A fixed side window in a laboratory cabinet is glazed from outside. This strip holds the glass along the sloping front post.
- The post's face is 463.6 mm long between the opening's corners. The corner angle is 78.9 degrees at the sill and 101.1 degrees at the head.
- Strips 10 mm wide on the sill and the head meet this one, and each joint halves its corner's angle.
- The glass edge stands 2 mm off the post, and the strip must cover at least 6 mm of glass.
- From the glass to the wall's outer face there are 11.3 mm.
- It must not chip toughened glass, and must come off with a knife when a pane is replaced.
- Wiped clean from outside; 2,000 a year.

Steel against a toughened edge risks chipping it, so I choose PVC. It is sold as strip, needs no paint and is cut with a saw.

The section is 10 x 6 mm. Its width matches the neighbouring strips, so the mitres meet corner to corner. After the 2 mm gap it covers 8 mm of glass. The 6 mm thickness gives sealant a face to hold on the post and stays 5.3 mm below the wall's outer face, where nothing knocks it.

The two ends differ. Half of 78.9 degrees is 39.5 at the sill, and half of 101.1 is 50.5 at the head. The long edge is the full 463.6 mm against the post.

There are no screw holes. Bedded in sealant, the strip can be cut free with a knife.

The part in build123d (millimetres):

```python
"""Post bead."""

from math import atan, cos, degrees, dist, radians, tan
from build123d import *

TUBE = 30
STAND_H = 555
Z_STAND = 110
CABINET_H = 860
HEAD_H = 375
SETBACK = 95
Z_BASE = Z_STAND + STAND_H
Z_SILL, Z_TOP = Z_BASE + TUBE, Z_BASE + CABINET_H
Z_HEAD = Z_TOP - HEAD_H
LEAN = degrees(atan(SETBACK / (Z_HEAD - Z_BASE)))
COS = cos(radians(LEAN))
TAN = tan(radians(LEAN))
Y_JAMB = 520
PANE_FRAME = 10
BEAD_T = 6


def side_window(inset):
    """The opening between sill, front post, head and jamb, in (y, z) from the sill."""
    front, height = (TUBE + inset) / COS + TUBE * TAN, Z_HEAD - Z_SILL - inset
    return [(front + inset * TAN, inset), (Y_JAMB - inset, inset), (Y_JAMB - inset, height), (front + height * TAN, height)]


k = 3

corners, angles = side_window(0), (90 - LEAN, 90, 90, 90 + LEAN)
with BuildPart() as piece:
    with BuildSketch():
        Trapezoid(dist(corners[k], corners[(k + 1) % 4]), PANE_FRAME, angles[k] / 2, angles[(k + 1) % 4] / 2, align=Align.MIN)
    extrude(amount=BEAD_T)

result = piece.part
```
